This part is the robot's last link: it joins the final reducer to whatever tool the user bolts on. The datum is the reducer's output face, with a 50 mm pilot bore and twelve M6 threads, 13 deep, on a 78 mm circle. Thirty millimetres ahead lies the tool face to ISO 9409-1-100-6-M8: 125 h8 outside, a 63 H7 recess, six M8 on a 100 mm circle and an 8 mm dowel. A fixed guard ring of 126 bore surrounds the first 15 mm. A hardened notch pin, 8 across and 6 long, must sit in the rim 7 mm from the datum, 120° from the dowel. Tools weigh up to 60 kg, 150 ahead and 180 off the axis, and are changed often; peak torque is 395 N m. Output is 400 a year.

Frequent tool changes wear threads, and the M8 threads are the customer's interface, so I turn the flange from tempered 42CrMo4 rather than aluminium and nickel-plate it.

A 49.96 spigot, 3 long, centres it in the reducer. The body is 124.96 across, inside h8, and turns 0.5 mm clear of the guard. The M8 threads are 16 deep.

The twelve M6 screws go in from the tool side. Their heads sit in 11 mm pockets with seats 14 mm from the datum, well below the tool face. At 9 kN each and friction of 0.15 they carry 12 × 9 × 0.15 × 39 = 630 N m, above the 395.

Inside the 63 mm recess, 8 deep, a 32 mm pocket saves weight but stops 6 mm from the datum. The closed floor keeps dirt out of the reducer. The notch pin gets a reamed hole, 7 deep, in the rim.

The model, in OpenSCAD:

```openscad
// Tool flange.

$fn = 96;

FLANGE_X = 170;
M8_PITCH = 1.25;
M6_CLEARANCE = 6.6;
SLIP = 0.04;
OUT_Z = 40;
OUT_CIRCLE = 78;
BORE = 50;
OUT_COUNT = 12;
NOTCH_PIN = [8, 6];  // diameter, depth
A6_GAUGE = [147, 30];  // height, angle
A6_SEAT = 100;
FLANGE_D = 125;
FLANGE_CIRCLE = 100;
FLANGE_RECESS = 63;
FLANGE_DOWEL = 8;

// length of a drill's point, in diameters
POINT = tan(90 - 140 / 2) / 2;
JIG_POINT = tan(90 - 118 / 2) / 2;

A6_OUT = A6_SEAT + OUT_Z;
FLANGE_T = FLANGE_X - A6_OUT;
EDGE = 0.8;
SCREW_SEAT_Z = 14;
eps = 0.01;

// Frames evenly spaced on a circle, the first at the given angle.
module circle_of(diameter, count, first) {
    for (k = [0 : count - 1])
        rotate([0, 0, first + 360 * k / count])
            translate([diameter / 2, 0, 0])
                children();
}

// A hole down from z = 0, with the drill's point below its depth.
module drilled(d, depth, point = POINT) {
    rotate_extrude()
        polygon([
            [0, -depth - point * d],
            [d / 2, -depth],
            [d / 2, eps],
            [0, eps]
        ]);
}

// A threaded hole at its major diameter, over its tap drill.
module tapped(d, depth, pitch) {
    drill = round((d - pitch + 0.001) * 10) / 10;
    deep = depth + 3 * pitch;
    rotate_extrude()
        polygon([
            [0, -deep - POINT * drill],
            [drill / 2, -deep],
            [drill / 2, -depth],
            [d / 2, -depth],
            [d / 2, eps],
            [0, eps]
        ]);
}

// The turned body, with a lead-in on each outer corner.
module tool_flange() {
    spigot = (BORE - SLIP) / 2;
    rim = (FLANGE_D - SLIP) / 2;
    recess = FLANGE_RECESS / 2;
    bore = 32 / 2;
    floor_z = FLANGE_T - 8;
    rotate_extrude($fn = 288)
        polygon([
            [0, -3],
            [spigot - EDGE, -3], [spigot, -3 + EDGE],
            [spigot, 0],
            [rim - EDGE, 0], [rim, EDGE],
            [rim, FLANGE_T - EDGE], [rim - EDGE, FLANGE_T],
            [recess + EDGE, FLANGE_T], [recess, FLANGE_T - EDGE],
            [recess, floor_z],
            [bore + EDGE, floor_z], [bore, floor_z - EDGE],
            [bore, 6],
            [0, 6]
        ]);
}

difference() {
    tool_flange();

    // tool threads
    translate([0, 0, FLANGE_T])
        circle_of(FLANGE_CIRCLE, 6, 0)
            tapped(8, 16, M8_PITCH);

    // dowel hole
    translate([0, FLANGE_CIRCLE / 2, FLANGE_T])
        drilled(FLANGE_DOWEL, 10);

    // notch pin hole
    rotate([0, 0, 180 + A6_GAUGE[1]])
        translate([FLANGE_D / 2, 0, A6_GAUGE[0] - A6_OUT])
            rotate([0, 90, 0])
                drilled(NOTCH_PIN[0], NOTCH_PIN[1] + 1, JIG_POINT);

    translate([0, 0, SCREW_SEAT_Z])
        circle_of(OUT_CIRCLE, OUT_COUNT, 180 / OUT_COUNT) {
            // screw seats
            cylinder(d = 11, h = FLANGE_T - 13.5);
            // screw holes
            drilled(M6_CLEARANCE, 14.5);
        }
}
```
